The shaft carries a generator's rotor and takes the turbine's torque. Lengths are from the coupling end's face.

- Coupling: 60 m6 x 105 mm, DIN 6885 key 18 wide and 90 long, M20 thread in the end.
- Lip seal for 70 mm, from 107 to 117.
- Drive bearing, bore 70, from 125 to 160, fitted over the coupling end and held by a DIN 471 ring.
- Rotor hub, bore 70, from 193 to 303, fitted from the rear; key 20 x 12 x 90, DIN 471 ring behind.
- Rear bearing, bore 55, from 338 to 367. A guide mandrel screws into the tail with M20.
- 340 N m, briefly 1,100; 4 kN across the shaft at 52. Up to 1,100 rpm.
- The air gap is only 1.05 mm, so the rotor must stay central.
- 300 a year.

Stiffness and fits rule here. Taking only the 53 mm circle left beside the coupling's keyway, 340 N m makes 12 MPa. 4 kN bends the 70 mm section at the drive bearing with 11 MPa, and lifts the rotor by less than 0.01 mm.

It is turned from heat-treated 42CrMo4 bar, and the seats are ground between the centres. The stress would allow a plainer steel; this one gives harder keyway flanks for the 1,100 N m peak. Heat treatment alone would leave the seal track at some 30 HRC, though, and the lip would wear a groove in it: it needs at least 45 HRC, and 55 from 4 m/s, which the track reaches at 1,100 rpm. So before grinding, the track is induction-hardened to at least 55 HRC from 110 to 119, where the lip runs, and stays so to a depth of 1 mm when ground. The hard band ends 3 mm short of the bearing ring's groove, whose sharp corners could crack in the quench.

An 82 mm collar from 160 to 193 is the stop for both drive bearing and hub. The hub's seat is 70.06 mm, for a shrink fit. Behind it the shaft drops to 69.8, and the seal track is 69.95, so hub and bearing pass over freely before they grip.

Ground seats end in undercuts, so that the parts seat square on their shoulders. The seal track has a sloped lead-in for the lip. Both ends have centres with M20 threads.

The part in build123d (millimetres):

```python
"""Shaft, about Z. The coupling end's face is at z = 253, and the brief's lengths run from there toward -Z."""

from math import radians, tan
from build123d import *

HOUSING_LENGTH = 226
DRIVE_RIM, REAR_RIM = 18, 8
DRIVE_JOINT, REAR_JOINT = HOUSING_LENGTH / 2, -HOUSING_LENGTH / 2
DRIVE_FACE, REAR_FACE = DRIVE_JOINT + DRIVE_RIM, REAR_JOINT - REAR_RIM
MIDDLE = (DRIVE_FACE + REAR_FACE) / 2
LEAD_IN = 1
BROKEN = 0.5
DRIVE_BEARING = (70, 150, 35, 95.6)  # ISO 15 size 6314, located
REAR_BEARING = (55, 120, 29, 75.8)  # ISO 15 size 6311, floating
DRIVE_BEARING_X, REAR_BEARING_X = 93, -114
JOURNAL_FIT = 0.012
CLIP_GROOVE = 2.65
CLIP_SINK = 1.5
SHAFT_D, SHAFT_END, SHAFT_CHAMFER = 60, 253, 1.5
COUPLING_SEAT = SHAFT_D + 0.02  # ISO 286 m6
SHAFT_SHOULDER = SHAFT_END - 105  # ISO 775, short series
SEAL_LEAD_IN = (2, 4)  # ISO 6194-1: depth and length
KEYWAY = (90, 18, 7)
KEYWAY_X = 201
KEYWAY_EDGE = 0.3
CENTRE_D, CENTRE_PITCH, CENTRE_TAPPED, CENTRE_DRILLED = 20, 2.5, 42, 53  # DIN 332 D M20
CENTRE = (31.3, 21, 15)  # cone's mouth, bore, depth: for the coupling's screw in front, the guide mandrel behind
RELIEF_R, RELIEF_DEPTH, RELIEF_WIDTH, RELIEF_RAMP = 0.8, 0.3, 2.5, 15  # DIN 509 E
# The seal track is induction-hardened to at least 55 HRC from z = 134 to 143, 1 deep when ground
SEAL_TRACK, HUB_PILOT = 69.95, 69.8  # bearing and hub pass over these freely
COLLAR_D, HUB_BORE, HUB_FIT = 82, 70, 0.06
ROTOR_KEY = (90, 20, 12)
ROTOR_KEY_SEAT = 7.5
HUB_LENGTH = 110


def half_section(points):
    """The outline of a round piece: (r, z), or (r, z, radius) at a rounded corner."""
    with BuildSketch(Plane.XZ) as outline:
        with BuildLine():
            Polyline(*[corner[:2] for corner in points], close=True)
        make_face()
        for r, z, radius in [corner for corner in points if len(corner) == 3]:
            fillet(outline.vertices().sort_by_distance((r, z))[0], radius)
    return outline.sketch


def drill_point(d):
    return d / 2 / tan(radians(59))


def tapped_hole(d, tapped, core, drilled):
    """The room of a blind thread below z = 0, with its drill's point."""
    with BuildPart() as room:
        revolve(half_section([(0, 0), (d / 2, 0), (d / 2, -tapped), (core / 2, -tapped),
                              (core / 2, -drilled), (0, -drilled - drill_point(core))]), Axis.Z)
    return room.part


def ring(bore, outside, length):
    with BuildPart() as tube:
        with BuildSketch():
            Circle(outside / 2)
            Circle(bore / 2, mode=Mode.SUBTRACT)
        extrude(amount=length)
    return tube.part


BEARING_CLIP_X = DRIVE_BEARING_X + DRIVE_BEARING[2]
HUB_BACK, HUB_FRONT = MIDDLE - HUB_LENGTH / 2, MIDDLE + HUB_LENGTH / 2
SHAFT_TAIL = REAR_BEARING_X - LEAD_IN
REAR_JOURNAL, DRIVE_JOURNAL, HUB_SEAT = REAR_BEARING[0] + JOURNAL_FIT, DRIVE_BEARING[0] + JOURNAL_FIT, HUB_BORE + HUB_FIT
CLIP_GROOVES = [(HUB_BORE, HUB_BACK - CLIP_GROOVE), (DRIVE_BEARING[0], BEARING_CLIP_X)]
KEY_SEATS = [(*KEYWAY[:2], SHAFT_D / 2 - KEYWAY[2], KEYWAY_X), (*ROTOR_KEY[:2], HUB_BORE / 2 - ROTOR_KEY_SEAT, MIDDLE)]


def relief(r, shoulder, way):
    """(r, z) of the undercut in which a ground seat ends; way points from the shoulder along the seat."""
    floor = RELIEF_WIDTH - RELIEF_DEPTH / tan(radians(RELIEF_RAMP))
    return [(r, shoulder + way * RELIEF_WIDTH), (r - RELIEF_DEPTH, shoulder + way * floor), (r - RELIEF_DEPTH, shoulder, RELIEF_R)]


def centre(mouth, bore, depth, face, way):
    """(r, z) of a 60 degree centre hole, from its mouth inward."""
    return [(mouth / 2, face), (bore / 2, face + way * (mouth - bore) / 2 / tan(radians(30))), (bore / 2, face + way * depth)]


def shaft_outline():
    """(r, z) of the rear half and of the front half, each from its end to the collar."""
    rear, pilot, seat, collar = REAR_JOURNAL / 2, HUB_PILOT / 2, HUB_SEAT / 2, COLLAR_D / 2
    end, track, front = COUPLING_SEAT / 2, SEAL_TRACK / 2, DRIVE_JOURNAL / 2
    abutment = REAR_BEARING_X + REAR_BEARING[2]
    return ([(rear - LEAD_IN, SHAFT_TAIL), (rear, REAR_BEARING_X), *relief(rear, abutment, -1),
             (pilot - LEAD_IN, abutment), (pilot, abutment + LEAD_IN), (pilot, HUB_BACK), (seat, HUB_BACK + LEAD_IN),
             *relief(seat, HUB_FRONT, -1), (collar - BROKEN, HUB_FRONT), (collar, HUB_FRONT + BROKEN)],
            [(end - SHAFT_CHAMFER, SHAFT_END), (end, SHAFT_END - SHAFT_CHAMFER), *relief(end, SHAFT_SHOULDER, 1),
             (track - SEAL_LEAD_IN[0], SHAFT_SHOULDER), (track, SHAFT_SHOULDER - SEAL_LEAD_IN[1]), (track, BEARING_CLIP_X + CLIP_GROOVE),
             (front, BEARING_CLIP_X), *relief(front, DRIVE_BEARING_X, 1),
             (collar - BROKEN, DRIVE_BEARING_X), (collar, DRIVE_BEARING_X - BROKEN)])


rear, front = shaft_outline()
with BuildPart() as shaft:
    revolve(half_section([
        (0, SHAFT_TAIL + CENTRE[2]), *centre(*CENTRE, SHAFT_TAIL, 1)[::-1], *rear,
        *front[::-1], *centre(*CENTRE, SHAFT_END, -1), (0, SHAFT_END - CENTRE[2])]), Axis.Z)
    for d, z in CLIP_GROOVES:
        add(Pos(Z=z) * ring(d - 2 * CLIP_SINK, COLLAR_D, CLIP_GROOVE), mode=Mode.SUBTRACT)
    for length, width, floor, z in KEY_SEATS:
        with BuildSketch(Plane.YZ.offset(floor)):
            with Locations((0, z)):
                SlotOverall(length, width, rotation=90)
        extrude(amount=width, mode=Mode.SUBTRACT)
        flanks = shaft.edges(Select.LAST).filter_by(lambda edge: abs(edge.center().Y) > 1)
        chamfer(flanks.filter_by(lambda edge: edge.bounding_box().min.X > floor + 1), KEYWAY_EDGE)
    with Locations(Pos(Z=SHAFT_END), Pos(Z=SHAFT_TAIL) * Rot(X=180)):
        add(tapped_hole(CENTRE_D, CENTRE_TAPPED, CENTRE_D - CENTRE_PITCH, CENTRE_DRILLED), mode=Mode.SUBTRACT)

result = shaft.part
```
